Please design the seat under the starboard battery hatch, fixed beneath a 3 mm ABS deck. Datum: x forward from the stern, y to starboard, z up from the keels, in mm.

The deck opening has corners (298, 105), (520, 101), (520, 160) and (298, 174), radius 12. The deck's underside curves, from about z = 250 outboard to 266 inboard; take it from the deck surface. The hatch's skirt ends at z = 243, just inside the opening, on a 6 mm sponge gasket to be squeezed to 4.

A hand knob at (326, 139) has an M6 stud ending at z = 231.5. At the fore end the hatch's hook, 24 wide at y = 130.5, pulls up against a face at z = 235.5; its shank ends at x = 514.6. A battery 103 x 44 with its corners rounded by 5, centred at (400, 132), lifts straight through.

Rain and spray. 200 a year.

The top must follow a curved deck while the seat stays flat, and 200 a year does not justify a tool. I print it in PA12.

The skirt at 243 and a 4 mm squeezed gasket put the seat at z = 239. It is 3.5 mm thick, so its underside gives the hook its face at 235.5. A wall 5.9 mm thick rises round the opening to the deck and is bonded there. Outboard the deck's falling side cuts into it and leaves under 2 mm at seat level near the fore corner; there the bond runs down the deck's inner side.

The seat is about 5 mm wide along the sides and the fore end, which supports the gasket and leaves the hook a lip from x = 515. The way through runs from x = 345 to 515 and is at least 49 wide, so the battery passes.

Aft of it the seat is a full shelf. A 20 mm boss there, 14 deep, has an 8.8 mm blind hole for a self-tapping M6 insert, because a knob turned at every battery change would wear a thread in nylon. The closed bottom keeps water out.

The model, in FreeCAD:

```python
"""Starboard hatch frame. Here y runs to port, so the frame lies at negative y."""

import math
import FreeCAD as App
import Part
from FreeCAD import Vector

STATIONS = [
    (-1, 0, 190, 0, 212, 0), (1, 55, 191, 26, 212, 10), (4, 105, 193, 52, 212, 20), (7, 146, 196, 76, 214, 32), (16, 181, 207, 95, 224, 43),
    (55, 186, 228, 100, 240, 46), (105, 192, 250, 100, 258, 46), (150, 194, 273, 99, 278, 46), (195, 196, 297, 98, 300, 46), (260, 196, 327, 97, 328, 46),
    (345, 193, 370, 95, 366, 46), (435, 185, 422, 92, 410, 46), (500, 178, 460, 90, 440, 46), (540, 173, 483, 89, 460, 46), (578, 169, 502, 87, 478, 46),
    (614, 165, 519, 83, 494, 43), (643, 151, 530, 70, 504, 32), (657, 113, 535, 50, 506, 20), (673, 60, 539, 26, 506, 10), (691, 0, 541, 0, 506, 0)]
WALL = 3
GLUE = 0.2
LEDGE_Z = 218
LEDGE = 7
SIDE_Z = 258
SPINE = 38
SPINE_WIDTH = 150
MOUTH_Z = 236
PODS = [(98, 150, 78, 54, 23), (582, 138, 78, 54, 29)]  # corner pods: x, y, half length, half width, rise
INSERT_D, INSERT_L, INSERT_HOLE, INSERT_DEPTH = 10, 10, 8.8, 11.5  # M6 inserts that cut their own 10 x 1.5 thread
HATCH = [(298, 105), (520, 101), (520, 160), (298, 174)]
HATCH_R = 12
KNOB_AT = (326, 139)
SEAT_Z, SEAT_T, SEAT_W, SEAT_LAP, OPENING_X = 239, 3.5, 5, 6, 345
UP = Vector(0, 0, 1)


def blend(points, t, closed=True):
    """The point at t on the cubic B-spline of these control points."""
    i, n = math.floor(t), len(points)
    f = t - i
    weights = (1 - f) ** 3, 3 * f ** 3 - 6 * f * f + 4, -3 * f ** 3 + 3 * f * f + 3 * f + 1, f ** 3

    def pick(k):
        if closed or 0 <= k < n:
            return points[k % n]
        return points[0] + (points[1] - points[0]) * k if k < 0 else points[-1] + (points[-1] - points[-2]) * (k - n + 1)

    return sum((pick(i - 1 + k) * (w / 6) for k, w in enumerate(weights)), Vector())


def both_sides(half):
    return [Vector(x, -y, 0) for x, y in half] + [Vector(x, y, 0) for x, y in half[-2:0:-1]]


def inset(ring, by, z=0):
    return [Vector(p.x, p.y, z) + UP.cross(ring[(k + 1) % len(ring)] - ring[k - 1]).normalize() * by for k, p in enumerate(ring)]


def shrink(ring, dx, dy):
    x0, x1, y1 = min(p.x for p in ring), max(p.x for p in ring), max(p.y for p in ring)
    return [Vector(p.x + dx * (x0 + x1 - 2 * p.x) / (x1 - x0), p.y * (1 - dy / y1), p.z) for p in ring]


def spline(points, start, end):
    """The cubic spline through these points at parameters 0, 1, 2..., with these end tangents."""
    last = len(points) - 1
    ways, shares = [start], [0]
    for k in range(1, last):
        shares.append(1 / (4 - shares[-1]))
        ways.append(((points[k + 1] - points[k - 1]) * 3 - ways[-1]) * shares[-1])
    ways.append(end)
    for k in range(last - 1, 0, -1):
        ways[k] = ways[k] - ways[k + 1] * shares[k]

    poles = [points[0], points[0] + start * (1 / 3)]
    poles += [points[k] * 2 - points[k + 1] + (ways[k] * 2 + ways[k + 1]) * (1 / 3) for k in range(1, last)]
    poles += [points[-1] - end * (1 / 3), points[-1]]
    curve = Part.BSplineCurve()
    curve.buildFromPolesMultsKnots(poles, [4] + [1] * (last - 1) + [4], [float(k) for k in range(last + 1)], False, 3)
    return curve.toShape()


def two_halves(points):
    """The closed curve through these points as two edges, which meet amidships."""
    n, first = len(points), len(points) // 4 - 1
    ways = [(points[(k + 1) % n] - points[k - 1]) * (8 / 12) - (points[(k + 2) % n] - points[k - 2]) * (1 / 12) for k in range(n)]
    runs = (range(first, n - first + 1), range(-first, first + 1))
    return Part.Wire([spline([points[k] for k in run], ways[run[0]], ways[run[-1]]) for run in runs])


def surface(rings):
    """Rows of points on a net's surface, each with its outward normal."""
    e = 0.0001
    columns = [([blend(r, k / 2) for r in rings], [blend(r, k / 2 + e) for r in rings]) for k in range(2 * len(rings[0]))]
    rows = []
    for t in (j / 4 for j in range(4 * len(rings) - 3)):
        points = [blend(a, t, False) for a, _ in columns]
        rows.append([(p, (blend(b, t, False) - p).cross(blend(a, t + e, False) - p).normalize()) for p, (a, b) in zip(points, columns)])
    return rows


def skin(rings, depth=0):
    """The solid inside a net's surface, that much below it."""
    rows = [[p - normal * depth for p, normal in row] for row in surface(rings)]
    for k in (0, -1):
        rows[k] = [Vector(p.x, p.y, round(rows[k][0].z, 3)) for p in rows[k]]
    return Part.makeLoft([two_halves(row) for row in rows], True, False, False, 8)


RIM, MOUTH = (both_sides([s[k:k + 2] for s in STATIONS]) for k in (0, 2))


def bell(s):
    return math.cos(math.pi * min(abs(s), 1) / 2) ** 2


def deck_top(p):
    spine = SPINE * bell(p.y / SPINE_WIDTH) * (1 - ((p.x - 345) / 365) ** 4)
    return SIDE_Z + spine + sum(rise * bell(math.hypot((p.x - x) / long, (abs(p.y) - y) / wide) ** 2) for x, y, long, wide, rise in PODS)


def deck_net():
    def lift(ring, share, low=LEDGE_Z):
        return [Vector(p.x, p.y, low + (deck_top(p) - low) * share) for p in ring]

    wall = inset(RIM, LEDGE)
    shoulder, coaming = shrink(wall, 58, 30), shrink(MOUTH, -18, -16)
    side = [inset(wall, -0.9, 190), inset(wall, -0.9, 200), inset(wall, 0.5, 220), lift(shrink(wall, 6, 4), 0.55), lift(shrink(wall, 26, 11), 0.92)]
    top = [lift([a + (b - a) * (k / 5) for a, b in zip(shoulder, coaming)], 1) for k in range(6)]
    lip = [lift(MOUTH, 1), lift(shrink(MOUTH, 1.5, 1), 0.5, MOUTH_Z), *(lift(shrink(MOUTH, d, d), 0, MOUTH_Z) for d in (3, 11, 20))]
    return side + top + lip


def polygon(corners, r, z=0, by=0):
    """A polygon with round corners at that height, grown by so much."""
    points = [Vector(x, y, z) for x, y in corners]
    arcs = []
    for k, p in enumerate(points):
        n1 = (p - points[k - 1]).cross(UP).normalize()
        n2 = (points[(k + 1) % len(points)] - p).cross(UP).normalize()
        centre = p - (n1 + n2) * (r / (1 + n1.dot(n2)))
        middle = (n1 + n2).normalize()
        arcs.append([centre + n * (r + by) for n in (n1, middle, n2)])
    edges = []
    for k, arc in enumerate(arcs):
        edges.append(Part.LineSegment(arcs[k - 1][2], arc[0]).toShape())
        edges.append(Part.Arc(*arc).toShape())
    return Part.Face(Part.Wire(edges))


def hatch_plan(by=0, z=0):
    return polygon(HATCH, HATCH_R, z, by)


def hatch_opening(by=0, z=0):
    """The clear way for a pack, grown by so much."""
    (x0, y0), (x1, y1), (_, y2), (_, y3) = HATCH
    share = (OPENING_X - x0) / (x1 - x0)
    corners = [(OPENING_X, y0 + (y1 - y0) * share + SEAT_W), (x1 - SEAT_W, y1 + SEAT_W), (x1 - SEAT_W, y2 - SEAT_W), (OPENING_X, y3 + (y2 - y3) * share - SEAT_W)]
    return polygon(corners, HATCH_R - SEAT_W, z, by)


def make_port_hatch_frame():
    frame = hatch_plan(SEAT_LAP, SEAT_Z - SEAT_T).extrude(UP * 50)
    frame = frame.common(skin(deck_net(), WALL + GLUE))
    frame = frame.cut(hatch_plan(0.1, SEAT_Z).extrude(UP * 50))
    frame = frame.cut(hatch_opening(0, SEAT_Z - SEAT_T).extrude(UP * SEAT_T))
    boss = Part.makeCylinder(INSERT_D, INSERT_L + 4, Vector(*KNOB_AT, SEAT_Z - INSERT_L - 4))
    hole = Part.makeCylinder(INSERT_HOLE / 2, INSERT_DEPTH, Vector(*KNOB_AT, SEAT_Z - INSERT_DEPTH))
    return frame.fuse(boss).removeSplitter().cut(hole)


piece = make_port_hatch_frame()

result = piece.mirror(Vector(0, 0, 0), Vector(0, 1, 0))
Part.show(result)
```
